Background: the first reduction wheel of a servo turns loose on another gear's shaft. This pinion is fixed in that wheel and drives the next one.
- z = 0 is the wheel's underside; mm.
- Own wheel: z 0 to 0.9. Its hole has 12 teeth, module 0.3, 20 degrees, shift +0.8, 3.99 across the tips.
- Driven wheel: 46 teeth, module 0.3, shift -0.8, 8.7 away, z 1.15 to 2.35.
- Journal to run on: 2.47 in diameter, with a 0.4 root radius up to its shoulder at z 2.55. A bush face lies at z -0.05.
- An output gear turns above z 2.55; its tips come within 2.2 of this axis.
- 0.1 N m at stall, up to 5,300 rpm, in grease.
- Needed: 5,000 a year.

The difficulty is to fit a running bore inside twelve very small teeth. The +0.8 shift lifts the root circle to 3.33 mm. Round a 2.52 mm bore that leaves 0.4 mm of steel, with 0.05 mm play on the journal.

It is turned and hobbed from 16MnCr5 and case-hardened. The lowest 0.9 mm of the teeth is turned down to 4 mm and pressed into the wheel, 0.01 mm tight on the tips; the full teeth, 4.58 mm across, act as the stop.

The bore's upper mouth is rounded to 0.4 mm, so it clears the journal's root radius and the end faces meet first. At z 2.35, where the mesh ends, about 0.3 mm of rim is still left under the teeth.

The tips reach 2.29 mm from the axis, under the output gear's, with only 0.05 mm between them in height. A 0.3 mm bevel on the upper tooth ends keeps them apart. The length is 2.5 mm.

CAD program (CadQuery, mm):

```python
"""First pinion. The bore's mouth is rounded to the journal's root radius, which spares the thin rim under the teeth."""

from math import acos, atan2, cos, hypot, pi, radians, sin, sqrt, tan
import cadquery as cq


class Gear:
    def __init__(self, module, teeth, shift, tip_d, angle=20, backlash=0.02):
        self.module = module
        self.teeth = teeth
        self.shift = shift
        self.tip_d = tip_d
        self.angle = angle
        self.backlash = backlash

    @property
    def pitch_r(self):
        return self.module * self.teeth / 2

    @property
    def root_r(self):
        return self.pitch_r - (1.25 - self.shift) * self.module


first_pinion = Gear(0.3, 12, 0.8, 4.58)
root_fillet = {20: 0.38, 25: 0.3}  # the hob's tip radius in modules, by pressure angle
third_root_r = 0.4
first_stub_d = 4  # the pinion's own teeth, turned down to go into its wheel
stub_chamfer = 0.15
first_w = 0.9
first_l = 2.5
first_bore = 2.52
first_chamfer = 0.3  # keeps the first pinion's tips off the output gear above it


def toothed(gear):
    """Involute teeth with the root fillets that the hob leaves, one tooth on +X."""
    angle, step, tip, nose = radians(gear.angle), 2 * pi / gear.teeth, gear.tip_d / 2, root_fillet[gear.angle] * gear.module
    thick = gear.module * (pi / 2 + 2 * gear.shift * tan(angle)) - gear.backlash
    nose_x = (pi * gear.module - thick) / 2 - (gear.pitch_r - gear.root_r) * tan(angle) - nose * (1 - sin(angle)) / cos(angle)

    def root(slope):
        """Radius and angle from the tooth's middle of what the hob's nose cuts where it has that slope."""
        x, y = nose_x + nose * sin(slope), gear.root_r + nose * (1 - cos(slope))
        lag = (gear.pitch_r - y) * tan(slope)
        return hypot(lag, y), step / 2 - (x - lag) / gear.pitch_r - atan2(lag, y)

    def flank(r):
        roll = acos(gear.pitch_r * cos(angle) / r)
        return r, thick / (2 * gear.pitch_r) + tan(angle) - angle - tan(roll) + roll

    def spots(polar, side, turn=0):
        return [(r * cos(turn + side * a), r * sin(turn + side * a)) for r, a in polar]

    hollow = [root((pi / 2 - angle) * k / 4) for k in (4, 3, 2)]
    rise = hollow[:1] + [flank(hollow[0][0] + (tip - hollow[0][0]) * k / 4) for k in range(1, 5)]
    outline = cq.Workplane("XY").moveTo(*spots(rise, -1)[0])
    for k in range(gear.teeth):
        turn = k * step
        gap = spots(hollow + [(gear.root_r, step / 2)], 1, turn) + spots(hollow[::-1], -1, turn + step)
        outline = (
            outline
            .spline(spots(rise, -1, turn)[1:], includeCurrent=True)
            .threePointArc((tip * cos(turn), tip * sin(turn)), spots(rise, 1, turn)[-1])
            .spline(spots(rise[::-1], 1, turn)[1:], includeCurrent=True)
            .spline(gap[1:], includeCurrent=True)
        )
    return outline.close()


def end_bevel(d, z, size):
    """The ring that a 45 degree chamfer takes off the upper end of teeth."""
    return (
        cq.Workplane("XZ")
        .polyline([(d / 2 - size, z), (d / 2 + size, z), (d / 2 + size, z - 2 * size)])
        .close()
        .revolve(360, (0, 0, 0), (0, 1, 0))
    )


def stubbed(gear, length, stub_d, stub_l):
    """A pinion's teeth, with the stub at the bottom; their full ends stop the press."""
    turned = (
        cq.Workplane("XZ")
        .polyline([(stub_d / 2 - stub_chamfer, 0), (gear.tip_d, 0), (gear.tip_d, stub_l), (stub_d / 2, stub_l), (stub_d / 2, stub_chamfer)])
        .close()
        .revolve(360, (0, 0, 0), (0, 1, 0))
    )
    return toothed(gear).extrude(length).cut(turned)


r = first_bore / 2
bore = (
    cq.Workplane("XZ")
    .moveTo(r + third_root_r, first_l)
    .lineTo(0, first_l)
    .lineTo(0, 0)
    .lineTo(r, 0)
    .lineTo(r, first_l - third_root_r)
    .threePointArc(
        (r + third_root_r * (1 - sqrt(0.5)), first_l - third_root_r * (1 - sqrt(0.5))),
        (r + third_root_r, first_l),
    )
    .close()
    .revolve(360, (0, 0, 0), (0, 1, 0))
)

result = (
    stubbed(first_pinion, first_l, first_stub_d, first_w)
    .cut(bore)
    .cut(end_bevel(first_pinion.tip_d, first_l, first_chamfer))
)
```
